Behind the sill of a wood stove's door, incoming air has to be collected and led sideways into two upright ducts. Heights count from the top of the firebox floor, depths from the inner face of the front plate.

- The door opening's lower edge is at height 85 mm; nothing may stand above it.
- The ducts' flat sides are 440 mm apart. Each has an inlet from depth 6 to 36 and height 8 to 50.
- Air rises through a floor port of about 1,970 mm² that reaches depth 32.
- Floor bricks begin at depth 57; their tops are at height 32.
- A small share of the air, through no more than 50 mm² in all, should blow on the embers at the middle.
- Logs knock against it, and embers lie beside it.
- 1,500 a year.

Floor, front plate and ducts already close four sides of the space, so this part supplies only a back and a top. It is one strip of 3 mm S235, laser cut and bent once, 440 mm long to meet both ducts, and seam welded in place.

The back stands at depth 49. That covers the port and the duct inlets and leaves 8 mm to the bricks. The top is flush with the sill at 85 mm, so logs slide in over it. Inside, the section is 46 × 82 mm, or 3,770 mm², well above the port's area, so the box doesn't throttle the air.

Two 4.5 mm holes, 30 mm apart at height 50, blow rearward on the embers 18 mm above the bricks. Together they have 32 mm², so nearly all the air still goes to the ducts when the port is open.

The model, in FreeCAD:

```python
"""Air box.

The origin is on top of the firebox floor, at the middle of the back's rear face;
the front plate's inner face is at y = -49. SILL counts from the floor's underside.
"""

import math

import FreeCAD as App
import Part
from FreeCAD import Vector

BOX_FRONT = -195
WALL = 5
DUCT_T = 3
IN_FRONT = BOX_FRONT + WALL
MOUTH_X = 220
SILL = 90
AIR_BACK = -141
EMBER_JETS = [(-15, 50), (15, 50)]
EMBER_JET_D = 4.5

front = IN_FRONT - AIR_BACK
top = SILL - WALL
bend = 2 * DUCT_T  # outside radius; the inside radius is DUCT_T


def point(y, z):
    return Vector(-MOUTH_X, y, z)


def bend_middle(radius):
    d = radius * math.sqrt(0.5)
    return point(-bend + d, top - bend + d)


# The section of the bent sheet
section = Part.Wire([
    Part.LineSegment(point(0, 0), point(0, top - bend)).toShape(),
    Part.Arc(point(0, top - bend), bend_middle(bend), point(-bend, top)).toShape(),
    Part.LineSegment(point(-bend, top), point(front, top)).toShape(),
    Part.LineSegment(point(front, top), point(front, top - DUCT_T)).toShape(),
    Part.LineSegment(point(front, top - DUCT_T), point(-bend, top - DUCT_T)).toShape(),
    Part.Arc(
        point(-bend, top - DUCT_T), bend_middle(bend - DUCT_T), point(-DUCT_T, top - bend)
    ).toShape(),
    Part.LineSegment(point(-DUCT_T, top - bend), point(-DUCT_T, 0)).toShape(),
    Part.LineSegment(point(-DUCT_T, 0), point(0, 0)).toShape(),
])
box = Part.Face(section).extrude(Vector(2 * MOUTH_X, 0, 0))

for x, z in EMBER_JETS:
    jet = Part.makeCylinder(
        EMBER_JET_D / 2, DUCT_T + 2, Vector(x, -DUCT_T - 1, z), Vector(0, 1, 0)
    )
    box = box.cut(jet)

result = box
Part.show(result)
```
